The shaking drive of a bench mill is built on this plate, which floats on rubber mounts. Positions (x right, y rearward, mm) are from the push rod's axis.
- M6 screws: mounts at x -89 and 101, y -55 and 45; bearing upright at x 38 and 66, y ±20; ballast at x ±40 and ±112, y 68.5.
- Motor: M6 bolts with 6 mm square necks at x -37 and 43, y -163 and -63. It shifts along y to tension the belt.
- A counterweight, x 10 to 26, turns at 54 mm radius about an axis 54 mm above the plate's underside.
- Three fixed spools at (-123, 15), (123, 15) and (-85, -157) stop the plate after 3 mm of travel, also up and down. Their necks are 12 mm across and 16 mm high.
- The crank's force is 1,200 N, up and down, 35 times a second.
- A wall stands at y -183, a compressor at y 118.
- 300 a year.

Everything here is a flat pattern of holes and slots, so the plate is cut by laser from steel, drilled for its screws and zinc-plated.

The spools set the thickness: 16 mm of neck less 3 mm above and below leaves 10 mm. If the full force bent the plate between mounts 190 mm apart, and only its 151 mm deep main part less the counterweight's slot carried it, the stress would be 1,200 x 190 / 4 / (81 x 10² / 6) = 42 MPa, low for this steel.

The main part is 250 mm wide. A tongue of 112 mm carries the motor forward and ends 4 mm from the wall, more than the plate can travel. An ear beside it reaches the third spool. Each spool has an open notch 18 mm wide, 3 mm clear of the neck.

The counterweight dips level with the underside, so it gets a slot of 20 x 70 mm. The motor's slots, 15 x 7.1 mm, allow nearly 3 mm each way and keep the square necks from turning.

The part in build123d (millimetres):

```python
"""Drive plate."""

from math import copysign, sqrt
from build123d import *

UP = (0, 0, 1)
SIDES = (-1, 1)
CLEAR = {3: 3.4, 4: 4.5, 5: 5.5, 6: 6.6}


def grid(across, along, x=0, y=0):
    return [(x + i * across / 2, y + j * along / 2) for j in SIDES for i in SIDES]


FOOT_H = 20
BASE_T = 3
BASE_TOP = FOOT_H + BASE_T
CRANK_Z = 100
MOUNT_H, MOUNTS = 23, grid(190, 100, 6, -5)  # round the drive's centre of mass; 25 high when free
PLATE, TONGUE, EAR, PLATE_T = (250, 151), (112, 260), 44, 10
BALLAST_T = 25
PLATE_BACK = 81
BALLAST_SCREWS = [(x, PLATE_BACK - BALLAST_T / 2) for x in (-112, -40, 40, 112)]
SNUBBERS = [(-123, 15), (123, 15), (-85, PLATE_BACK - TONGUE[1] + EAR / 2)]
SNUB_NECK = 12
SNUB_GAP = 3
PLATE_Z = BASE_TOP + MOUNT_H
PLATE_TOP = PLATE_Z + PLATE_T
UPRIGHT_X = 28
UPRIGHT_T = 48
UPRIGHT_SCREWS = grid(28, 40, UPRIGHT_X + UPRIGHT_T / 2)
WEB_X = 10
WEB_T = 16
PULLEY_X = 83
PULLEY_TEETH = 44
BELT_TEETH = 90
BELT_PITCH = 5
CENTRES, MOTOR_H = (BELT_TEETH - PULLEY_TEETH) * BELT_PITCH / 2, 63
MOTOR_Z = PLATE_TOP + MOTOR_H
MOTOR_Y = -sqrt(CENTRES ** 2 - (MOTOR_Z - CRANK_Z) ** 2)
MOTOR_FEET = grid(80, 100, PULLEY_X - 80, MOTOR_Y)


def at(point, way, across=None):
    return Plane(point, x_dir=across, z_dir=way).location


def holes(points, d, deep, way=UP):
    """Holes in the piece in hand, to that depth on both sides of each point."""
    with Locations(*[at(p, way) for p in points]):
        Cylinder(d / 2, 2 * deep, mode=Mode.SUBTRACT)


with BuildPart() as plate:
    with BuildSketch():
        with Locations((0, PLATE_BACK)):
            for size in (PLATE, TONGUE):
                Rectangle(*size, align=(Align.CENTER, Align.MAX))
        with Locations((SNUBBERS[-1][0] - SNUB_GAP, SNUBBERS[-1][1])):
            Rectangle(EAR, EAR, align=(Align.MIN, Align.CENTER))
        fillet(vertices(), 8)
        with Locations((WEB_X + WEB_T / 2, 0)):  # the counterweight dips in here
            RectangleRounded(WEB_T + 4, 70, 3, mode=Mode.SUBTRACT)
        with Locations(*MOTOR_FEET):  # slots to tighten the belt, which hold the bolts' square necks
            SlotOverall(15, 7.1, rotation=90, mode=Mode.SUBTRACT)
        with Locations(*[(x + copysign(10, x), y) for x, y in SNUBBERS]):
            SlotCenterToCenter(20, SNUB_NECK + 2 * SNUB_GAP, mode=Mode.SUBTRACT)
    extrude(amount=PLATE_T)
    holes(MOUNTS + UPRIGHT_SCREWS + BALLAST_SCREWS, CLEAR[6], PLATE_T)

result = plate.part
```
